The base of a countertop juice press ties the frame's rear wall to its two front posts, and the juice bowl stands on it. Datum: rear face of the wall, on the centreline, at the base's top.

The frame is 130 mm wide and reaches 162.5 mm forward. The wall's foot lies on the base as far as 19 mm forward, with 4.3 mm holes at 11 mm, 0 and ±25 mm across. Posts of 20 mm diameter, with an M5 thread in the end, stand at 149.5 mm, ±52 mm. The bowl's 101 mm foot is centred at 83 mm. Four rubber feet, 20 mm across and 8 mm high, go underneath.

The hand pushes down with 200 N at 289 mm while the other holds the rear of the deck. The posts then press down with about 200 N each, and the wall pulls up with about 100 N. Stay within 230 mm forward. Wet kitchen; 30,000 a year.

The handle overhangs, so the front feet belong well forward. I make the base 207 × 134 mm, from 2 mm behind the wall to 205 mm in front, which also leaves a 2 mm border beside the frame.

It is 2 mm mild steel S235, blanked and pierced in one die, folded, and powder-coated against the wet. The edges fold down to 8 mm overall. That makes the sheet nearly six times as stiff as a flat one (513 against 89 mm⁴), hides the fastener heads, and still leaves 2 mm to the table on 8 mm feet.

With the feet 14.5 mm in from the edges, the front pair stands 41 mm ahead of the posts and carries about 310 N: 12.7 N m over 77 mm³ is some 165 MPa, below yield at 235.

Square reliefs free the corners for folding. The long flanges cover the ends of the short ones with a 0.4 mm gap. Holes are 5.5 mm for the posts and 4.3 mm for the wall.

The part in FreeCAD (millimetres):

```python
"""Base. The origin is the middle of its top, 101.5 mm in front of the brief's datum."""

import FreeCAD as App
import Part
from FreeCAD import Vector

SHEET = 2
BASE_L, BASE_W, BASE_H, BASE_X = 207, 134, 8, -2
SEAM, CORNER_R = 0.4, 1.5  # gap where two flanges meet; radius of a flange's free corner
SOLE_RIVETS = [(11, y) for y in (-25, 0, 25)]
POSTS = [(149.5, y) for y in (-52, 52)]
SCREW_HOLE = 5.5
RIVET_HOLE = 4.3
TOL = 0.001


def box(length, width, height, x, y, z):
    return Part.makeBox(length, width, height, Vector(x - length / 2, y - width / 2, z))


def round_top(solid, radius):
    top = solid.BoundBox.ZMax
    edges = [e for e in solid.Edges if abs(e.CenterOfMass.z - top) < TOL]
    return solid.makeFillet(radius, edges)


edge = 2 * SHEET
corners = [(x, y) for x in (-1, 1) for y in (-1, 1)]
room = round_top(box(BASE_L - edge, BASE_W - edge, BASE_H, 0, 0, -SHEET - BASE_H), SHEET)
# corner reliefs
reliefs = [
    box(2 * edge, 2 * edge, 2 * edge, x * BASE_L / 2, y * BASE_W / 2, -edge) for x, y in corners
]
# the long flanges cover the short ones
seams = [
    box(2 * edge, SEAM, BASE_H, x * BASE_L / 2, y * (BASE_W - edge - SEAM) / 2, -BASE_H)
    for x, y in corners
]

base = round_top(box(BASE_L, BASE_W, BASE_H, 0, 0, -BASE_H), edge)
for tool in [room] + reliefs + seams:
    base = base.cut(tool)
base = base.removeSplitter()

free_corners = []
for e in base.Edges:
    c = e.CenterOfMass
    if (
        abs(c.z + BASE_H) < TOL
        and abs(abs(c.x) - BASE_L / 2) < TOL
        and abs(c.y) > BASE_W / 2 - SHEET
    ):
        free_corners.append(e)
base = base.makeFillet(CORNER_R, free_corners)

origin_x = -BASE_X - BASE_L / 2
for points, diameter in ((POSTS, SCREW_HOLE), (SOLE_RIVETS, RIVET_HOLE)):
    for x, y in points:
        base = base.cut(
            Part.makeCylinder(diameter / 2, 2 * BASE_H, Vector(origin_x + x, y, -BASE_H))
        )

result = base
Part.show(result)
```
